Three muscle sensors and a small electronics case are worn round the upper arm, on arms of 250 to 300 mm, and this part holds them against the skin all day. Each sensor has a body of 14 × 20 mm, the 14 mm running round the arm, and a flange of 18 × 26 mm on the skin side; they sit at the quarter points opposite and beside the case. The case is 44 mm long round the arm and 32 mm wide. It clamps both ends of the part under a lid with four 4.6 mm posts, 16.5 mm either side of its middle and 10.5 mm either side of its centre line, and needs the 20 mm in its middle free. Sweat and skin contact are constant, and 300 sets go out a year.

One size has to fit every arm, so the strap itself stretches and needs no buckle. Silicone sheet 1.5 mm thick, of 10 Shore A, stands sweat and constant skin contact, and a laser cuts the flat blank with all its holes and no tool.

The blank is 32 mm wide, like the case, and about 223 mm long. Closed by the case it makes a ring of 239 mm inside, so it is already snug at 250 mm. At 300 mm the free part between the sides of the case is about 30 % longer, which silicone takes easily.

The arm is what sets the hardness. The narrow strips beside the windows stretch most, so the full width stretches only about 20 %. In common sheet of 40 Shore A that takes about 0.3 MPa, which on 32 × 1.5 mm is a pull of 14 N. Round an arm of 48 mm radius it presses with 14 / (48 × 32) = 0.009 MPa, or 70 mmHg, as hard as a tourniquet. Sheet of 10 Shore A is about a quarter as stiff: it pulls with some 3 N and presses with 2 kPa, or 16 mmHg, which an arm bears all day.

Three windows stand 61 mm apart, the middle one at the centre of the blank. They are 0.15 mm a side smaller than the sensors, which are pressed in from the skin side until the flange stops them. About 6 mm of strap remains on each side of a window to carry the pull. Four 4.8 mm holes take the lid's posts, so the ends can't slip out of the clamp.

CAD program (build123d, mm):

```python
"""Band strap, drawn closed as it is worn: z runs along the arm from one edge of the strap, and the case's middle lies at +y."""

from build123d import *

STRAP_W = 32
STRAP_T = 1.5
STRAP_FLATS, STRAP_R, STRAP_END = (44, 22), 17, 10
ELECTRODE = (14, 20, 5, 2)
ELECTRODE_GRIP = 0.15
CASE_SCREWS = [(x, y) for x in (-16.5, 16.5) for y in (-10.5, 10.5)]
LID_POST_D = 4.6
BOTTOM = (Align.CENTER, Align.CENTER, Align.MIN)
SIDE = Plane.XZ  # the side view: x to the right, z up, its normal toward -y


def at_y(y):
    """The side view at this y; an extrusion from it runs toward -y."""
    return SIDE.offset(-y)


STRAP_X, STRAP_Y = (flat / 2 + STRAP_R + STRAP_T for flat in STRAP_FLATS)
CASE = at_y(STRAP_Y).location * Pos(0, STRAP_W / 2)
ELECTRODES = [Rot(0, 0, -turn) * at_y(reach).location * Pos(0, STRAP_W / 2) for turn, reach in ((90, STRAP_X), (180, STRAP_Y), (270, STRAP_X))]


def strap_window():
    width, length, _, corner = ELECTRODE
    with BuildSketch() as sketch:
        RectangleRounded(width - 2 * ELECTRODE_GRIP, length - 2 * ELECTRODE_GRIP, corner - ELECTRODE_GRIP)
    return sketch.face()


with BuildPart() as strap:
    with BuildSketch():
        RectangleRounded(2 * STRAP_X, 2 * STRAP_Y, STRAP_R + STRAP_T)
        RectangleRounded(2 * (STRAP_X - STRAP_T), 2 * (STRAP_Y - STRAP_T), STRAP_R, mode=Mode.SUBTRACT)
        with Locations((0, STRAP_Y)):
            Rectangle(2 * STRAP_END, 4 * STRAP_T, mode=Mode.SUBTRACT)
    extrude(amount=STRAP_W)
    extrude([place * strap_window() for place in ELECTRODES], STRAP_T, mode=Mode.SUBTRACT)
    with Locations(*[CASE * Pos(*point) for point in CASE_SCREWS]):
        Cylinder(LID_POST_D / 2 + 0.1, STRAP_T, align=BOTTOM, mode=Mode.SUBTRACT)

result = strap.part
```
